A drone's folding propeller sits on a plain motor shaft, and this piece grips the shaft and carries the hub. Distances are from the motor's end face.

- The shaft is 5 mm in diameter, smooth, and ends at 14 mm.
- A loose sleeve lies from 3 to 14 mm. Its bore tapers from 9.9 mm at the motor end to 8.2 mm at 9.3 mm, and is straight from there.
- The propeller yoke lies from 14 to 24 mm, with an 8.1 mm bore.
- A nut with an M8 × 1.25 thread, 10 mm long, bears on the yoke at 24 mm. Its hole is 12.5 mm deep. An M3 set screw through its side, at 28 mm, bears on the thread inside it and locks it.
- Stay 1 mm clear of the motor.
- Torque is up to 0.64 N m in either direction, at up to 10,000 rpm, and the propeller must run true.
- It must come off without marking the shaft. 400 a year.

A smooth shaft that turns both ways, and mustn't be marked, rules out a set screw on it. I grip it all round with a slit cone that the nut draws into the sleeve.

The piece is 30 mm long and starts 2 mm from the motor. Its cone falls from 10.2 to 8 mm over 8 mm, the sleeve's own taper. The big end stands 1 mm out of the sleeve. A slit 0.8 mm wide and 11 mm deep lets the cone close on the shaft. The 5 mm bore is 13 mm deep and takes 12 mm of shaft.

0.64 N m at a radius of 2.5 mm is 256 N of friction. With a coefficient of 0.15 and a taper of 7.8° a side, that needs about 500 N of pull from the nut, which light tightening gives.

The 8 mm stem centres the yoke and ends in 11 mm of M8 thread, of which 8 mm reach into the nut. Torque in one direction tends to unscrew the nut, so its set screw is tightened onto this thread last. It is turned from 7075-T6, for a strong thread at little weight, then slit with a saw.

The part in CadQuery (millimetres):

```python
"""Collet. z = 0 is its big end, 2 mm from the motor's end face; z points away from the motor."""

import cadquery as cq

DRILL_POINT = 0.3  # the length of a drill's point, in diameters
SHAFT_D = 5
COLLET_D = 10.2
CONE_L = 8
COLLET_L = 30
COLLET_BORE = 13
HUB_D = 8
SLIT = (0.8, 11)

r = HUB_D / 2
# The half section (radius, z) of a round piece, ready to revolve about z.
profile = (
    (SHAFT_D / 2, 0),
    (COLLET_D / 2, 0),
    (r, CONE_L),
    (r, COLLET_L - 0.8),
    (r - 0.8, COLLET_L),
    (0, COLLET_L),
    (0, COLLET_BORE + DRILL_POINT * SHAFT_D),
    (SHAFT_D / 2, COLLET_BORE),
)
collet = (
    cq.Workplane("XZ")
    .polyline(profile)
    .close()
    .revolve(360, (0, 0, 0), (0, 1, 0))
    .cut(cq.Workplane("XY").box(COLLET_D + 1, *SLIT, centered=(True, True, False)))
)

result = collet
```
